A bench robot has a safety light curtain just behind its sliding front door. This part carries one of the curtain's two bars on a front post.

- **Datum:** centre line of the post's inner side face, at the bar's mid-height. The post is 50.8 mm deep from front to back.
- **Post:** M4 threads on the centre line, 207 mm above and below the datum.
- **Curtain bar:** 440 mm high, 13 mm deep, 20 mm wide, 200 g. It stands upright, with its middle 45.5 mm in front of the datum, and has M4 threads 150 mm above and below mid-height, in its outboard side.
- **Door:** its frame slides past 53.4 mm in front of the datum. In front of the post, its carriages pass 8.4 mm outboard of the post's inner face.
- **Surroundings:** 10 to 30 °C, wiped with 70% ethanol.
- **Quantity:** 600 a year, for left and right posts.

The bar has to stand in front of the post, yet almost touching the door's path. A flat plate on the post's inner face does this without a bend, so no bending error moves the beams. It is laser-cut from 3.04 mm 5052 aluminium and powder-coated.

The upright strip is 13 mm wide, as deep as the bar, and leaves 1.4 mm to the door frame. A strip 3 mm wider toward the front would be struck by it. The 4.5 mm holes still have 4.25 mm of metal on either side.

Two arms, 20 mm high, reach back 10 mm past the post's centre line. Only 13.6 mm of each is unsupported between post and strip, ample for a bar of 2 N. Nothing needs metal between the arms, so the plate is an open C.

The bar's screws enter from the post's side. Their heads stand out 2.2 mm, which leaves 6.2 mm to the door's carriages. The plate is symmetrical top to bottom, so one part serves both posts.

The model, in CadQuery:

```python
"""Curtain bracket."""

import cadquery as cq

CLEARANCE = {3: 3.4, 4: 4.5, 5: 5.5, 6: 6.6, 8: 9}

FRONT_POST_Y = -296.5
CURTAIN = (13, 440, 20)
CURTAIN_Y = -342
CURTAIN_T = 3.04
CURTAIN_X = CURTAIN_Y - FRONT_POST_Y
CURTAIN_SCREWS = [(0, -207), (0, 207)]
CURTAIN_BAR_SCREWS = [(CURTAIN_X, -150), (CURTAIN_X, 150)]

bar = (CURTAIN_X - CURTAIN[0] / 2, CURTAIN_X + CURTAIN[0] / 2)
tabs = (
    cq.Workplane("XY")
    .pushPoints([((bar[0] + 10) / 2, y) for _, y in CURTAIN_SCREWS])
    .rect(10 - bar[0], 20)
    .extrude(CURTAIN_T)
)
bracket = (
    cq.Workplane("XY")
    .center(CURTAIN_X, 0)
    .rect(CURTAIN[0], CURTAIN[1] - 6)
    .extrude(CURTAIN_T)
    .union(tabs)
    .edges("|Z")
    .fillet(3)
    .faces(">Z")
    .workplane(origin=(0, 0, 0))
    .pushPoints(CURTAIN_SCREWS + CURTAIN_BAR_SCREWS)
    .hole(CLEARANCE[4])
)

result = bracket
```
